When a robot is lifted, its sprung wheel arm drops. This piece catches it.
- Fixed to the underside of a floor plate, 119 mm above the floor. Two M5 threads there, at 100 and 114 from the robot's middle, on a line running outward.
- The arm is 19 wide and centred 156.5 out, so its inner face is at 147. It swings up and down across that line, and nothing may touch its sides.
- A rubber buffer, 10 across and 3 thick, is glued on under the arm. The arm must meet the buffer's top 81 below the plate.
- Load: 100 N downward on the buffer, shock included.
- Keep at least 25 above the floor.
- Indoors, with wet floors now and then. 50 a year, two per robot.

The screws sit inboard and the buffer outboard and 84 mm lower, so a strip with two bends joins them: along the plate, down beside the arm, then out under it. It is laser cut from 3.04 mm mild steel, bent, tumbled and zinc plated against damp.

The upright part's outer face stands 138 mm from the robot's middle, 9 mm clear of the arm. The lower leg runs out to 170 mm, past the arm's full width, and its underside is 32 mm above the floor.

The weakest section is at the outer screw hole. The load acts 156.5 - 114 = 42.5 mm away, so 100 N gives 4.25 N m. With the strip 24 mm wide and the hole 5.5 mm, that is about 150 MPa, against a yield of 235. The same strip in 5052-H32 aluminium, with a yield of about 190, would have less to spare.

The model, in CadQuery:

```python
"""Stop bracket. y runs outward from 90 mm off the robot's middle, z up from the floor plate's underside."""

import cadquery as cq

CLEAR = {3: 3.4, 4: 4.5, 5: 5.5, 6: 6.6, 8: 9}
THIN = 1.52
SHEET = 3.04
PLATE = 4.76
BEND_R = {THIN: 2, SHEET: 4, PLATE: 6}
STOP_BRACKET_HOLES = (10, 24)
STOP_BRACKET_DROP = 84

WIDTH = 24
WEB_Y = 45  # inner face of the upright web
END_Y = 80
r = BEND_R[SHEET]

result = (
    cq.Workplane("YZ")
    # underside of the sheet
    .moveTo(0, -SHEET)
    .lineTo(WEB_Y - r, -SHEET)
    .tangentArcPoint((WEB_Y, -SHEET - r), relative=False)
    .lineTo(WEB_Y, -STOP_BRACKET_DROP + r)
    .tangentArcPoint((WEB_Y + SHEET + r, -STOP_BRACKET_DROP - SHEET), relative=False)
    .lineTo(END_Y, -STOP_BRACKET_DROP - SHEET)
    # and back along its upper side
    .lineTo(END_Y, -STOP_BRACKET_DROP)
    .lineTo(WEB_Y + SHEET + r, -STOP_BRACKET_DROP)
    .tangentArcPoint((WEB_Y + SHEET, -STOP_BRACKET_DROP + r), relative=False)
    .lineTo(WEB_Y + SHEET, -SHEET - r)
    .tangentArcPoint((WEB_Y - r, 0), relative=False)
    .lineTo(0, 0)
    .close()
    .extrude(WIDTH / 2, both=True)
    # upright holes
    .copyWorkplane(cq.Workplane("XY"))
    .pushPoints([(0, y) for y in STOP_BRACKET_HOLES])
    .hole(CLEAR[5])
)
```
